A field robot's rear axle rocks 6° each way on two of these pins, set in line. Each passes through a cross beam of 60 × 60 × 3 mm tube and carries the inner ring of a pillow block: bore 45 mm, length 49.2 mm, its middle 62.6 mm from the beam's middle. The ring must be held endwise between the pin and a 6 mm end disc, which one M10 × 25 screw presses on. The worst radial load is 20 kN at the ring's middle, when a rear wheel strikes a furrow. Mud and rain reach the joint, and the pin has to stay fixed in its beam for the life of the machine. With two per robot, 40 are made a year.

The pin is a short cantilever, so I check it where it leaves the beam. There 20 kN acts at 32.6 mm, which makes 652 N m. A 40 mm root has a section modulus of 6,280 mm³ and sees 104 MPa. Plain S355 is enough, and it welds to the beam without preheating.

The root runs through both walls of the beam and stands 4 mm proud on the far side for a weld there. A 52 mm collar, 8 mm thick, lies against the beam's face on the bearing side. It takes the second weld and is the shoulder for the bearing ring.

The 45 mm seat ends 1 mm short of the ring's face, so the end disc clamps the ring and not the pin. The M10 thread is 24 mm deep, and the screw enters it by 18 mm.

All of it is round, so it is turned from bar.

The model, in build123d:

```python
"""Pivot pin, along z from the beam's middle, with its bearing toward +z.

The tables also hold the robot's other turned pieces, with their sizes and notes; only the "pivot_pin" entries shape this one.
"""

import math
from build123d import *

def tan(a): return math.tan(math.radians(a))


CHAMFER = 1
MEDIUM_TUBE = (60, 60, 3)
ARM_TUBE = (50, 50, 3)
BLOCK_RING = 49.2
PORTAL_TUBE = MEDIUM_TUBE[0]
PIN_D, PIN_ROOT_D, PIN_COLLAR_D, PIN_COLLAR = 45, 40, 52, 8
WELD_PROUD = 4
PILOT_PLAY = 0.2
LEG_FOOT = 660
FOOT_BORE = 55.5
CASTER_PILOT = 60
YOKE_Z = 595
YOKE_LOW = YOKE_Z - MEDIUM_TUBE[0] / 2
ARM_Y = 185
LOWER_BEARING, UPPER_BEARING = (30, 55, 17), (25, 47, 15)  # taper rollers 32006 and 32005
KINGPIN_ROOT_D, KINGPIN_STEP = 38, 100
SWIVEL_SEAL = (KINGPIN_ROOT_D, LOWER_BEARING[1], 7)
SLIP = 0.04  # off the shaft of a sliding fit
SLEEVE_D, SLEEVE_LENGTH, SLEEVE_WAIST, SLEEVE_HEAD = FOOT_BORE - SLIP, 150, 36, (68, 30)
SLEEVE_FIT, SLEEVE_NOSE_D = 128, 53  # above its fit the sleeve clears the leg's butt weld
SLEEVE_Z = LEG_FOOT - SLEEVE_HEAD[1]
SWIVEL_LOW, SWIVEL_HIGH = SWIVEL_SEAL[2] + 1, SLEEVE_LENGTH - UPPER_BEARING[2]  # undersides of the bearings in the sleeve
CAGE_RELIEF = 3
STUB_ROOT_D, AXLE_THREAD, AXLE_THREAD_LENGTH = 32, 20, 31
HUB_BEARING = (25, 52, 15)  # 6205-2RS
HUB_IN, HUB_OUT, HUB_D, HUB_WAIST, HUB_FLANGE = -64, 8, 62, 46, (126, 12)  # from the wheel's middle plane
HUB_BEARING_Z = (-62, -17)
DRIVE_PILOT = 67
PLATE_BORE = 90
WHEEL_BEARING = (35, 62, 18)  # taper roller 32007
WHEEL_SEAL = (45, WHEEL_BEARING[1], 8)
WHEEL_BEARING_Z = (-5, 66)  # the inner one is flush with the housing, so that a hook spanner reaches its nut
HOUSING_LENGTH, HOUSING_D, HOUSING_WAIST, HOUSING_FLANGE, HOUSING_SPIGOT = 93, 84, 55, (150, 14), 5
COLLAR_Z = WHEEL_BEARING_Z[1] + WHEEL_BEARING[2]
HUB_SEAT_Z, HUB_FACE_Z, HUB_END_Z = 96, 150, 156
DRIVE_HUB_D, DRIVE_HUB_FLANGE = 54, (138, 12)
TAIL_Z, THREAD_Z, SHAFT_END_Z = -75, -16, HUB_END_Z - 2
HUB_PILOT, HUB_SPLINE_Z = (38, 108), 115  # diameter and end of the pilot that centres the hub; where the hub's teeth start
TAIL_SPLINE, HUB_SPLINE = (26, 32, 6), (28, 34, 7)  # DIN ISO 14, flank-centred: minor and major diameter, tooth width
SPLINE_RELIEF = 0.3
MAST_D = 20
MAST_LENGTH = 160
MAST_THREAD = (15.875, 22)


def half_section(points):
    """The sketch that a round piece is revolved from; points are (diameter, z)."""
    with BuildSketch(Plane.XZ) as section:
        with BuildLine():
            Polyline([(d / 2, z) for d, z in points], close=True)
        make_face()
    return section.sketch


def stepped(start, *steps, inside=False):
    """A profile of (diameter, end) steps from start, with a chamfer on each corner that stands out."""
    way, points, z = 1 if inside else -1, [], start
    for k, (d, end) in enumerate(steps):
        before, after = (steps[k - 1][0] if k else None), (steps[k + 1][0] if k + 1 < len(steps) else None)
        edge = lambda other: CHAMFER / 2 if other is None else min(CHAMFER / 2, max(way * (other - d), 0) / 2)
        points += [(d + way * 2 * edge(before), z), (d, z + edge(before)), (d, end - edge(after)), (d + way * 2 * edge(after), end)]
        z = end
    return [p for k, p in enumerate(points) if k == 0 or math.dist(p, points[k - 1]) > 1e-6]


LOWER_SEAT, UPPER_SEAT, WHEEL_SEAT = LOWER_BEARING[1] - 0.06, UPPER_BEARING[1] - 0.06, WHEEL_BEARING[1] - 0.07  # the cups are pressed in against shoulders
HUB_SEAT = HUB_BEARING[1] - 0.015  # M7
SHAFT_SEAT, SHAFT_THREAD_END = WHEEL_BEARING[0] + 0.01, WHEEL_BEARING_Z[0] + 1  # k5, so that the nut can still move the inner cone
KINGPIN_TOP = SLEEVE_Z + SLEEVE_LENGTH
STUB_NUT_Z = HUB_BEARING_Z[1] + HUB_BEARING[2]
PIN_END = PORTAL_TUBE / 2 + PIN_COLLAR + BLOCK_RING - 1
TURNED = {
    "pivot_pin": (stepped(-PORTAL_TUBE / 2 - WELD_PROUD, (PIN_ROOT_D, PORTAL_TUBE / 2), (PIN_COLLAR_D, PORTAL_TUBE / 2 + PIN_COLLAR), (PIN_D, PIN_END)), None),
    "kingpin": (stepped(YOKE_LOW - WELD_PROUD, (KINGPIN_ROOT_D, SLEEVE_Z + SWIVEL_LOW), (LOWER_BEARING[0], SLEEVE_Z + KINGPIN_STEP),
                        (UPPER_BEARING[0], KINGPIN_TOP - 2), (AXLE_THREAD, KINGPIN_TOP + AXLE_THREAD_LENGTH)), None),
    "stub_axle": (stepped(-ARM_Y - ARM_TUBE[1] / 2 - WELD_PROUD, (STUB_ROOT_D, HUB_BEARING_Z[0]), (HUB_BEARING[0], STUB_NUT_Z - 2),
                          (AXLE_THREAD, STUB_NUT_Z + AXLE_THREAD_LENGTH)), None),
    "swivel_sleeve": (stepped(0, SLEEVE_HEAD, (SLEEVE_D, SLEEVE_FIT), (SLEEVE_NOSE_D, SLEEVE_LENGTH)),
                      stepped(0, (LOWER_SEAT, SWIVEL_LOW + LOWER_BEARING[2]), (LOWER_BEARING[1] - 7, SWIVEL_LOW + LOWER_BEARING[2] + CAGE_RELIEF),
                              (SLEEVE_WAIST, SWIVEL_HIGH - CAGE_RELIEF), (UPPER_BEARING[1] - 7, SWIVEL_HIGH), (UPPER_SEAT, SLEEVE_LENGTH), inside=True)),
    "caster_hub": (stepped(HUB_IN, (HUB_D, -HUB_FLANGE[1]), (HUB_FLANGE[0], 0), (CASTER_PILOT - PILOT_PLAY, HUB_OUT)),
                   stepped(HUB_IN, (HUB_SEAT, HUB_BEARING_Z[0] + HUB_BEARING[2]), (HUB_WAIST, HUB_BEARING_Z[1]), (HUB_SEAT, HUB_OUT), inside=True)),
    "hub_spacer": (stepped(HUB_BEARING_Z[0] + HUB_BEARING[2], (32, HUB_BEARING_Z[1])), stepped(HUB_BEARING_Z[0] + HUB_BEARING[2], (25.5, HUB_BEARING_Z[1]), inside=True)),
    "bearing_housing": (stepped(-HOUSING_SPIGOT, (PLATE_BORE - SLIP, 0), HOUSING_FLANGE, (HOUSING_D, HOUSING_LENGTH)),
                        stepped(-HOUSING_SPIGOT, (WHEEL_SEAT, WHEEL_BEARING_Z[0] + WHEEL_BEARING[2]), (HOUSING_WAIST, WHEEL_BEARING_Z[1]),
                                (WHEEL_SEAT, HOUSING_LENGTH), inside=True)),
    "wheel_shaft": (stepped(TAIL_Z, (TAIL_SPLINE[1] - SPLINE_RELIEF, THREAD_Z), (WHEEL_BEARING[0], SHAFT_THREAD_END), (SHAFT_SEAT, COLLAR_Z), (WHEEL_SEAL[0], HUB_SEAT_Z),
                            (HUB_PILOT[0] - SLIP, HUB_PILOT[1]), (HUB_SPLINE[1] - SPLINE_RELIEF, SHAFT_END_Z)), None),
    "drive_hub": (stepped(HUB_SEAT_Z, (DRIVE_HUB_D, HUB_FACE_Z - DRIVE_HUB_FLANGE[1]), (DRIVE_HUB_FLANGE[0], HUB_FACE_Z), (DRIVE_PILOT - PILOT_PLAY, HUB_END_Z)),
                  stepped(HUB_SEAT_Z, (HUB_PILOT[0], HUB_SPLINE_Z), (HUB_SPLINE[0], HUB_END_Z), inside=True)),
    "mast": (stepped(0, (MAST_D, MAST_LENGTH), (MAST_THREAD[0], MAST_LENGTH + MAST_THREAD[1])), None),
}
END_TAPS = {"pivot_pin": (10, 24), "wheel_shaft": (12, 30)}  # thread and its depth


def turned_section(name):
    outside, bore = TURNED[name]
    return half_section(outside + (bore[::-1] if bore else [(0, outside[-1][1]), (0, outside[0][1])]))


def end_tap_section(name):
    """A tapped hole in a shaft's end, with the drill's run-on and point."""
    (d, depth), end = END_TAPS[name], TURNED[name][0][-1][1]
    core = TAP_DRILL[d]
    return half_section([(0, end), (d, end), (d, end - depth), (core, end - depth), (core, end - depth - 6), (0, end - depth - 6 - core / 2 / tan(59))])


TAP_DRILL = {3: 2.5, 4: 3.3, 5: 4.2, 6: 5, 8: 6.8, 10: 8.5, 12: 10.2, 14: 12, 16: 14.5, 20: 18.5}  # M16 and M20 are panel threads, pitch 1.5

with BuildPart() as pin:
    revolve(turned_section("pivot_pin"), Axis.Z)
    revolve(end_tap_section("pivot_pin"), Axis.Z, mode=Mode.SUBTRACT)

result = pin.part
```
